- Turned out by hand from a jack's ram until it touches the load, then carries that load: 58.9 kN, at most 68 kN. It must not turn back under load.
- Depths are from the ram's top face, with the screw fully in.
- Ram: internal thread Tr22 x 4, 18 mm at its crests, from 9 to 37 mm deep; bore 23 mm above and below. The top face is a flat ring from 24 to 29 mm in diameter.
- Travel: 60 mm. A washer of 21 x 8.4 x 4 mm, held by an M8 x 16 screw, is fitted to the lower end from below and meets the end of the ram's thread.
- A bush with a 32.1 mm bore is slipped over the upper end later.
- The upper end stands at most 10 mm above the ram and grips a bare steel axle or frame.
- 20,000 a year, used outdoors.

The thread's root, 17.5 mm across, sees 283 MPa at 68 kN; the saddle's seat on the ram sees about 560 MPa. I choose 42CrMo4, hardened and blackened. The saddle is headed in one piece with the shank, the thread is cut and the studs are milled.

With a 4 mm pitch the lead angle is 3.6°, low enough for friction to hold the screw.

The length below the saddle is 97 mm: the ram's thread ends 37 mm down, and the travel adds 60. The lower end is plain and 17 mm wide, tapped M8 for the washer's screw. Under the saddle a 21 mm neck, 5 mm long, gives the thread somewhere to end above the ram's thread.

The saddle is 29 mm wide, so the bush passes over it, and 7 mm thick. Twenty-one round studs, 1.5 mm high, bite the load. The four corners of their grid stay empty, since studs there would hang over the rim.

CAD program (FreeCAD, mm):

```python
"""Extension screw. The saddle's underside is z = 0. The tip is tapped for the stop washer's screw."""

import FreeCAD as App
import Part
from FreeCAD import Vector
from math import radians, tan

SCREW_TRAVEL = 60
EDGE = 0.5
NUT_DOWN = 9
NUT_L = 28
THREAD_D, PITCH, THREAD_CREST_GAP, THREAD_ROOT_W, THREAD_ANGLE = 22, 4, 0.25, 1.4, 30
SADDLE_D, SADDLE_H, SADDLE_EDGE, STUD_R, STUD_PITCH = 29, 7, 1, 1.5, 5.3
SCREW_NECK_D, SCREW_NECK_L = 21, 5
TIP_D, TIP_L, TIP_DRILL, TIP_DRILL_L, TIP_THREAD_L, CENTRE_D = 17, 4, 6.8, 18, 14, 9.5
STOP_SCREW_D = 8
POINT = tan(radians(90 - 118 / 2))  # depth of a drill's point for each mm of radius
NUT_BORE = THREAD_D - PITCH
SCREW_ROOT_R = NUT_BORE / 2 - THREAD_CREST_GAP
SCREW_L = NUT_DOWN + NUT_L + SCREW_TRAVEL
THREAD_END = SCREW_NECK_L + PITCH / 2
STUDS = [(i * STUD_PITCH, j * STUD_PITCH) for i in range(-2, 3) for j in range(-2, 3) if abs(i * j) < 4]


def profile(points):
    """Closed wire through (x, z) points in the XZ plane."""
    return Part.makePolygon([Vector(x, 0, z) for x, z in points + points[:1]])


def outward(solid):
    """The solid with its faces pointing outward."""
    if solid.Volume < 0:
        solid.reverse()
    return solid


def turned(points):
    """Solid of revolution about the z axis from (radius, z) points."""
    return outward(Part.Face(profile(points)).revolve(Vector(0, 0, 0), Vector(0, 0, 1), 360))


def thread_groove(root_r, depth, turns):
    """The trapezoidal groove, rising from z = 0 on +x; it opens outward if depth is positive."""
    mouth = THREAD_ROOT_W / 2 + abs(depth) * tan(radians(THREAD_ANGLE / 2))
    helix = Part.Wire(Part.makeLongHelix(PITCH, turns * PITCH, root_r, 0))
    section = profile([
        (root_r, -THREAD_ROOT_W / 2), (root_r + depth, -mouth), (root_r + depth, mouth), (root_r, THREAD_ROOT_W / 2),
    ])
    return outward(helix.makePipeShell([section], True, True))


screw = turned([
    (0, -SCREW_L), (TIP_D / 2, -SCREW_L), (TIP_D / 2, TIP_L - SCREW_L), (THREAD_D / 2, TIP_L - SCREW_L + (THREAD_D - TIP_D) / 2),
    (THREAD_D / 2, -THREAD_END), (SCREW_NECK_D / 2, -SCREW_NECK_L), (SCREW_NECK_D / 2, 0), (0, 0),
])

tip_hole = turned([
    (0, 0), (CENTRE_D / 2, 0), (STOP_SCREW_D / 2, (CENTRE_D - STOP_SCREW_D) / 2 / tan(radians(30))),
    (STOP_SCREW_D / 2, TIP_THREAD_L), (TIP_DRILL / 2, TIP_THREAD_L),
    (TIP_DRILL / 2, TIP_DRILL_L), (0, TIP_DRILL_L + POINT * TIP_DRILL / 2),
])
screw = screw.cut(tip_hole.translated(Vector(0, 0, -SCREW_L)))

turns = int(SCREW_L - TIP_L - THREAD_END) // PITCH + 2
groove = thread_groove(SCREW_ROOT_R, PITCH / 2 + EDGE, turns)
screw = screw.cut(groove.translated(Vector(0, 0, -THREAD_END - turns * PITCH)))

saddle = Part.makeCylinder(SADDLE_D / 2, SADDLE_H)
saddle = saddle.makeFillet(SADDLE_EDGE, [e for e in saddle.Edges if isinstance(e.Curve, Part.Circle)])
studs = [Part.makeSphere(STUD_R, Vector(x, y, SADDLE_H)) for x, y in STUDS]

result = screw.fuse([saddle] + studs)
Part.show(result)
```
